Where a landing leg meets its skid, two identical halves close round both tubes. Design the half.

Datum: the skid's axis, where the leg's axis meets it. The skid is 10 mm in diameter and runs straight through. The leg is 16 mm, stands square to it but leans 20° sideways from upright, and ends 7 mm from the skid's axis. It has a 2.7 mm cross hole 14 mm from that end, square to the skid. Foam pads, 20 mm in diameter, begin on the skid 18 mm either side of the leg. The floor touches these pads, and the joint must stay clear of it.

On a bad landing one joint carries 59 N: 55 N along the leg and 20 N across it. Neither tube may slip or turn, and a bent skid must come out with hand tools. There are four joints on an aircraft, so 2,400 halves a year.

Both tubes need an all-round grip, and a joint that splits through both axes gives it with one moulded shape used twice. PA6-GF30 is stiff enough and doesn't cut into the tubes. Both seats form on the mould's core. Without draft, though, the end faces and the leg's stop would drag in the mould, as the tallest is 10.3 mm high. They therefore lean 0.6°, which takes 0.1 mm off the tallest at its outer edge. The stop sinks by 0.08 mm toward the parting plane, so the leg stands on its outer edge and still ends 7 mm from the skid's axis. The ears' edges and the bolt holes are under 4 mm high and can stay straight.

The wall round the tubes is 2.5 mm. Under the skid the joint therefore reaches 7.5 mm, against the pads' 10 mm, and stays off the floor. The leg's seat is 23 mm deep and ends 1.9 mm above the skid.

Each half stops 0.2 mm short of the parting plane, so a 0.4 mm gap remains for the bolts to close. One M2.5 bolt passes through a boss and the leg's own hole, which locks the leg. Two more go through ears 14.5 mm either side and 12 mm up, close to the skid they clamp. A 2.8 mm web ties the ears to the seats, with 0.8 mm fillets at its roots.

The part in build123d (millimetres):

```python
"""Tee half. x along the skid, y up the leg, z out from the plane in which the two halves meet."""

from build123d import *

M25_CLEAR = 2.7
DRAFT = 0.6  # degrees, of the end faces and the leg's stop
ROOT_R = 0.8
MIN = (Align.CENTER, Align.CENTER, Align.MIN)
LEG_D = 16
LEG_HOLE = 14  # cross bolts, from each end of the tube
RAIL_D = 10
SOCKET_FLAT = 23
TEE_LENGTH, TEE_HEIGHT, TEE_SEAT, TEE_WALL, TEE_BOSS = 34, 30, 7, 2.5, SOCKET_FLAT / 2
TEE_EAR, TEE_EAR_R, TEE_WEB, TEE_GAP = (14.5, 12), 3.5, 3, 0.4
STOP_SINK = 0.084  # the draft over the leg's radius: the stop lies so much lower at the parting plane, and the leg stands on its outer edge
TEE_BOLTS = [(-TEE_EAR[0], TEE_EAR[1]), TEE_EAR]

def half_round(d, start, end):
    """A half cylinder along y, whose ends lean in as they rise, so that they leave the mould."""
    with BuildPart() as half:
        with BuildSketch(), Locations((0, start)):
            Rectangle(2 * d, end - start, align=(Align.CENTER, Align.MIN))
        extrude(amount=d, taper=DRAFT)
        Cylinder(d / 2, 3 * end, rotation=(90, 0, 0), mode=Mode.INTERSECT)
    return half.part


bolt = (0, TEE_SEAT + LEG_HOLE)
with BuildPart() as tee:
    add(Rot(0, 0, 90) * half_round(RAIL_D + 2 * TEE_WALL, -TEE_LENGTH / 2, TEE_LENGTH / 2))
    add(half_round(LEG_D + 2 * TEE_WALL, TEE_SEAT - TEE_WALL, TEE_HEIGHT))
    with BuildSketch():
        with Locations((0, TEE_EAR[1])):
            SlotCenterToCenter(2 * TEE_EAR[0], 2 * TEE_EAR_R)
        Rectangle(TEE_LENGTH - 1, TEE_EAR[1], align=(Align.CENTER, Align.MIN))
    extrude(amount=TEE_WEB)
    with Locations(bolt):
        Cone(3.7, 3.2, TEE_BOSS, align=MIN)
    split(bisect_by=Plane.XY.offset(TEE_GAP / 2), keep=Keep.TOP)
    fillet([e for e in tee.edges().filter_by(GeomType.LINE) if abs(e.center().Z - TEE_WEB) < 0.01 and abs(e.center().X) < TEE_EAR[0] - 0.5 and e.center().Y < TEE_EAR[1]], ROOT_R)
    fillet(tee.edges().filter_by(GeomType.BSPLINE).sort_by(Axis.Z)[-1], ROOT_R)
    Cylinder(RAIL_D / 2, 2 * TEE_LENGTH, rotation=(0, 90, 0), mode=Mode.SUBTRACT)
    add(half_round(LEG_D, TEE_SEAT - STOP_SINK, TEE_SEAT + TEE_HEIGHT), mode=Mode.SUBTRACT)
    with Locations(bolt, *TEE_BOLTS):
        Hole(M25_CLEAR / 2)

result = tee.part
```
